Wires run down through the middle of a robot's base gear, whose input shaft spins at 3,550 rpm. They need a lining that turns with the arm and keeps them off that shaft.

Heights are from the gear's output face, up being positive.

- A turntable is screwed onto this face. From below it has a recess 34 mm across and 1.5 mm deep, then a 19 mm bore up to 9 mm.
- The output has a hole of 30.6 mm.
- Below it the spinning parts have a 25 mm bore, and end at −65.5 mm with screw heads down to −68.5.
- A fixed plate from −72 to −78.35 mm has an opening 26 mm wide.
- The bundle is 10.4 mm thick and twists by ±170°.
- The lining must not be able to drop out, even if it works loose.
- One per robot, 1,500 robots a year.

The braid rubs on this lining with every turn, so it is acetal, which is slippery and needs no grease. It is turned from bar and drilled.

The tube is 19 mm outside and 16.5 mm inside. That leaves 3 mm to the spinning bore and 6 mm of play for a 10.4 mm bundle. It is 87 mm long and ends at −78 mm, beyond the last spinning screw head and inside the plate's opening, so the wires meet no spinning edge.

The top 7.5 mm is 0.08 mm oversize and is pressed into the turntable. Plastic creeps, so the press fit is not trusted alone. A collar 33 mm across lies in the turntable's recess, and the gear's output, with its 30.6 mm hole, shuts it in. The collar is 1.3 mm thick in a 1.5 mm recess, so it never keeps the metal faces apart. Chamfers of 0.4 mm at both ends protect the wires.

The model, in OpenSCAD:

```openscad
// J1 guide tube. z = 0 is its top end, 9 mm above the gear's output face, and z points up.

$fn = 96;

HUB_WALL = 9;
TUBE_SEAT = 19;
COLLAR_SEAT = 34;
COLLAR_T = 1.5;  // each guide tube's collar is shut in between link and reducer
TUBE_PRESS = 0.08;
TUBE_WALL = 1.25;
length = 87;
edge = 0.4;

tube_r = TUBE_SEAT / 2;
collar_r = (COLLAR_SEAT - 1) / 2;
press_r = (TUBE_SEAT + TUBE_PRESS) / 2;
bore_r = tube_r - TUBE_WALL;
collar_bottom = 0.2 - HUB_WALL;
collar_top = COLLAR_T - HUB_WALL;

// (radius, z) along the outside and the bore, with every projecting corner chamfered.
outside = [
    [tube_r - edge, -length],
    [tube_r, -length + edge],
    [tube_r, collar_bottom],
    [collar_r - edge, collar_bottom],
    [collar_r, collar_bottom + edge],
    [collar_r, collar_top - edge],
    [collar_r - edge, collar_top],
    [press_r, collar_top],
    [press_r, -edge],
    [press_r - edge, 0]
];
inside = [
    [bore_r + edge, 0],
    [bore_r, -edge],
    [bore_r, -length + edge],
    [bore_r + edge, -length]
];

rotate_extrude()
    polygon(concat(outside, inside));
```
